Three accelerometers must be held at right angles to each other under the floor of an aluminium gyro housing. Each weighs 42 g, has a 21.95 mm body reaching 10 mm into its seat, stands 8.5 mm proud with its pins, and is fixed by two M2.5 screws 29 mm apart. With the floor's underside as datum and the can's axis as centre, there are M3 threads at (19, −19.5), (−19.5, 19) and (−19.5, −19.5) and 3 mm dowels standing out 4 mm at (19, 19) and (−19, −9). The room is 80 mm round and 29 mm deep, down to a circuit board. A 1.2 mm high-voltage lead runs along the floor from the centre towards −x. Plan for 160 N in shock, −40 to +70 °C and 300 a year.

Right angles are easiest to keep in one solid piece, so the frame is milled from a block: first the face that meets the housing, then one set-up for each seat. Aluminium 6061-T6 matches the housing, so heat does not strain the joint.

The block is 48 mm square and 26 mm high, which leaves 2 mm of wall above and below the two 22 mm side bores. The third sensor faces down. Its corner is cut back to 15 mm thick, so the sensor ends at 23.5 mm, inside the frame's own height.

The three M3 heads all bear 15 mm below the floor, two of them in counterbores, so one screw length serves. With its sensors, the frame has its centre of mass about 4 mm from the axis towards both +x and +y, outside the triangle of the screws. So the two screws in counterbores take about 98 N each of the 160 N, and the third corner is pressed against the floor with about 35 N; an M3 screw bears well over 1,000 N. Dowel holes of 3.05 mm let the frame slide off and return to place. A groove 5 mm wide and 3 mm deep clears the lead, and still leaves 1.5 mm over the third bore.

The model, in CadQuery:

```python
"""Accelerometer frame. It hangs under the housing's floor, whose underside is z = 0; its three seats stand at right angles."""

import cadquery as cq

CLEAR = {2: 2.4, 2.5: 2.7, 3: 3.4}  # clearance holes
FRAME_W, FRAME_H, FRAME_CORNER, STEP_H, STEP_TO, STEP_R = 48, 26, 4, 15, 9, 5.5
FRAME_BOLTS, FRAME_CBORE = [(19, -19.5), (-19.5, 19), (-19.5, -19.5)], 6
FRAME_PINS, FRAME_PIN_D, FRAME_PIN_L = [(19, 19), (-19, -9)], 3, 8
LEADWAY_W, LEADWAY_DEPTH = 5, 3
ACCEL_D = 22
ACCEL_EARS = 29
ACCEL_Z_AT, ACCEL_BORE_DEPTH, ACCEL_TAP = (-5, -5), 10.5, 6.5

ACCEL_SEATS = [
    cq.Plane((FRAME_W / 2, 0, -FRAME_H / 2), xDir=(0, 1, 0), normal=(1, 0, 0)),
    cq.Plane((0, FRAME_W / 2, -FRAME_H / 2), xDir=(-1, 0, 0), normal=(0, 1, 0)),
    cq.Plane((*ACCEL_Z_AT, -STEP_H), xDir=(1, -1, 0), normal=(0, 0, -1)),
]
SLIP = 0.05

frame = cq.Workplane("XY").rect(FRAME_W, FRAME_W).extrude(-FRAME_H).edges("|Z").fillet(FRAME_CORNER)

step = (
    cq.Workplane("XY", origin=(STEP_TO - FRAME_W / 2, STEP_TO - FRAME_W / 2, -FRAME_H))
    .rect(FRAME_W, FRAME_W)
    .extrude(FRAME_H - STEP_H)
    .edges("|Z")
    .fillet(STEP_R)
)
frame = frame.cut(step)

# way for the high-voltage lead
leadway = (
    cq.Workplane("XY", origin=(-FRAME_W / 4, 0, 0))
    .slot2D(FRAME_W / 2 + LEADWAY_W, LEADWAY_W)
    .extrude(-LEADWAY_DEPTH)
)
frame = frame.cut(leadway)

# bore with a chamfered mouth, and the tapped holes for the ears
seat = (
    cq.Workplane("XZ")
    .polyline([
        (0, 0),
        (ACCEL_D / 2 + 0.3, 0),
        (ACCEL_D / 2, -0.3),
        (ACCEL_D / 2, -ACCEL_BORE_DEPTH),
        (0, -ACCEL_BORE_DEPTH),
    ])
    .close()
    .revolve(360, (0, 0), (0, 1))
)
ears = cq.Workplane("XY").rarray(ACCEL_EARS, 1, 2, 1).circle(2.5 / 2).extrude(-ACCEL_TAP)
seat = seat.union(ears)
for plane in ACCEL_SEATS:
    frame = frame.cut(cq.Workplane(obj=seat.val().moved(plane.location)))

underside = cq.Plane((0, 0, -FRAME_H), xDir=(1, 0, 0), normal=(0, 0, -1))
frame = (
    frame.copyWorkplane(cq.Workplane(underside))
    .pushPoints([(x, -y) for x, y in FRAME_BOLTS])
    .cboreHole(CLEAR[3], FRAME_CBORE, FRAME_H - STEP_H, FRAME_H)
)
frame = (
    frame.copyWorkplane(cq.Workplane("XY"))
    .pushPoints(FRAME_PINS)
    .hole(FRAME_PIN_D + SLIP, FRAME_PIN_L / 2 + 1)
)

result = frame
```
